Where a servo's flat lead leaves the case, this piece closes the opening against dust and passes a tug on the lead to the case wall instead of the solder joints. The opening is 5.8 mm wide and 3 mm high in a 1.1 mm wall, closed along its lower edge by a separate cover, and the lead is three 1.3 mm wires side by side through its centre. Measured from the wall's outer face and the opening's centre, the board begins 3.5 mm inside and the cover's floor lies 2.1 mm below; 50,000 are needed a year.

Because a separate cover closes the opening, the piece can be slid in from the open side and squeezed shut. That suits moulded nitrile rubber. The neck is 6.1 x 3.3 mm, 0.15 mm oversize on each side. Above and below the lead there is 1 mm of rubber, so closing the cover presses it by 15% onto the wires.

The lead runs in a 3.9 x 1.3 mm slot and is glued there. A tug then pulls the inner flange against the wall. This flange is the larger one, 1 mm wide at the sides and top and 1.2 mm thick, and it reaches down to the cover's floor. It ends 2.3 mm inside the outer face, clear of the board.

Outside, a flange 0.4 mm wide covers the edge of the opening. A tapered nose 2 mm long supports the wires where they start to bend.

The model, in OpenSCAD:

```openscad
// Grommet. Along X; the case's end wall lies between x = -MIDDLE_WALL and 0.

$fn = 96;

DRAFT = 0.5;
COVER_TOP = 1.6;  // lower seam
MIDDLE_WALL = 1.1;
FLOOR = 1;
LEAD_D = 1.3;
NECK_W = 5.8;
NECK_H = 3;
NECK_R = 0.6;
NECK_SQUEEZE = 0.15;  // on each side: closing the cover presses the rubber by 15% onto the lead
GROMMET_Z = COVER_TOP + NECK_H / 2;
FLANGE_RIM = 0.4;
FLANGE_T = 1.3;
INNER_FLANGE_RIM = 1;  // takes a tug on the lead, which is glued into the grommet
INNER_FLANGE_T = 1.2;
NOSE_H = 2.9;
NOSE_L = 2;

eps = 0.01;

module rounded_rectangle(w, h, r) {
    offset(r) square([w - 2 * r, h - 2 * r], center = true);
}

// Rounded rectangle, drawn up to height t, with its top edge filleted.
// sink extends it below z = 0, into the body that it stands on.
module filleted_block(w, h, r, t, fillet_r, taper = 0, sink = 0) {
    steps = 16;
    arc_x = r - (t - fillet_r) * tan(taper) - fillet_r / cos(taper);
    arc = [for (i = [0:steps])
        let (a = taper + (90 - taper) * i / steps)
        [arc_x + fillet_r * cos(a), t - fillet_r + fillet_r * sin(a)]];

    hull()
        for (x = [-1, 1], y = [-1, 1])
            translate([x * (w / 2 - r), y * (h / 2 - r), 0])
                rotate_extrude()
                    polygon(concat(
                        [[0, -sink], [r + sink * tan(taper), -sink]],
                        arc,
                        [[0, t]]
                    ));
}

module grommet() {
    inner_flange_h = COVER_TOP - FLOOR + NECK_H + INNER_FLANGE_RIM;

    rotate([90, 0, 90])
        difference() {
            union() {
                // neck
                translate([0, 0, -MIDDLE_WALL - eps])
                    linear_extrude(MIDDLE_WALL + 2 * eps)
                        rounded_rectangle(NECK_W + 2 * NECK_SQUEEZE, NECK_H + 2 * NECK_SQUEEZE, NECK_R + NECK_SQUEEZE);

                // outer flange
                filleted_block(NECK_W + 2 * FLANGE_RIM, NECK_H + 2 * FLANGE_RIM, NECK_R + FLANGE_RIM,
                    FLANGE_T, FLANGE_RIM);

                // nose
                translate([0, 0, FLANGE_T])
                    filleted_block(NECK_W - 0.2, NOSE_H, 2 * NECK_R,
                        NOSE_L, FLANGE_RIM, taper = 2 * DRAFT, sink = eps);

                // inner flange, which reaches down to the cover's floor
                translate([0, FLOOR - GROMMET_Z + inner_flange_h / 2, -MIDDLE_WALL - INNER_FLANGE_T])
                    linear_extrude(INNER_FLANGE_T)
                        rounded_rectangle(NECK_W + 2 * INNER_FLANGE_RIM, inner_flange_h, NECK_R);
            }

            // the slot that grips the lead
            linear_extrude(2 * NECK_W, center = true)
                hull()
                    for (x = [-LEAD_D, LEAD_D])
                        translate([x, 0]) circle(d = LEAD_D);
        }
}

grommet();
```
